Wanted: the plain bearing on which a crawler's wheel turns, flooded with sea water and never greased. Measure from the inner end of the wheel's bore.

- Wheel: aluminium, bore 83.0 mm, 38.2 mm deep to a flat floor.
- Journal: a fixed stainless sleeve, 80.6 mm in diameter once fitted, over the first 15 mm.
- The journal's body, 79.9 mm in diameter, ends in a flat face at 36.5 mm. Inside diameter 63 mm that face may be hollow.
- Running play on the sleeve: 0.2 mm as fitted.
- Load: 800 N radially in a sideways skid, with 260 N of thrust toward the journal's end face.
- 22 rpm, cold and warm water, some fine grit.
- 450 a year.

Between bore and sleeve there is just over 1 mm of radius, and water is the only lubricant. Graphite-filled phenolic laminate runs wet on stainless, and shrinks in the cold much as the aluminium round it does. It is turned from tube.

Pressure is modest: 800 / (80.6 × 15) = 0.66 MPa at under 0.1 m/s.

The outside is 83.08 mm, a firm press for so thin a wall. Pressing closes the bore by about as much, so it is turned to 80.86 mm and ends near 80.78, which gives the 0.2 mm of play. The wall is 1.1 mm.

At the far end a lip 1.5 mm thick turns inward to 64 mm diameter. It lies between the wheel's floor and the journal's end face with 0.2 mm to spare, takes thrust when that gap closes, and bears only on the solid part of the face. Shut in there, the bush cannot creep out either.

The model, in CadQuery:

```python
"""Wheel bush. Graphite-filled laminate, which runs wet on the wear sleeve and shrinks in the cold as the wheel does; its lip is shut in between the wheel's floor and the journal's end face, and takes the thrust"""

import cadquery as cq

SLEEVE_D = 80.5
FIRM_PRESS = 0.08
HUB_BORE = 83
HUB_DEPTH = 38.2
BUSH_PLAY, BUSH_LIP_D, BUSH_LIP_T = 0.2, 64, 1.5  # the play that is left once bush and sleeve are pressed home
BUSH_BORE = SLEEVE_D + 2 * FIRM_PRESS + BUSH_PLAY  # the bush closes, and the sleeve grows, by its interference

outside = HUB_BORE + FIRM_PRESS

result = (
    cq.Workplane("XY")
    .circle(outside / 2)
    .extrude(HUB_DEPTH)
    .faces(">Z")
    .edges()
    .chamfer(0.6)
    .faces("<Z")
    .workplane()
    .hole(BUSH_BORE, HUB_DEPTH - BUSH_LIP_T)
    .faces("<Z")
    .edges(cq.selectors.RadiusNthSelector(0))
    .chamfer(0.5)
    .faces(">Z")
    .workplane()
    .hole(BUSH_LIP_D)
)
```
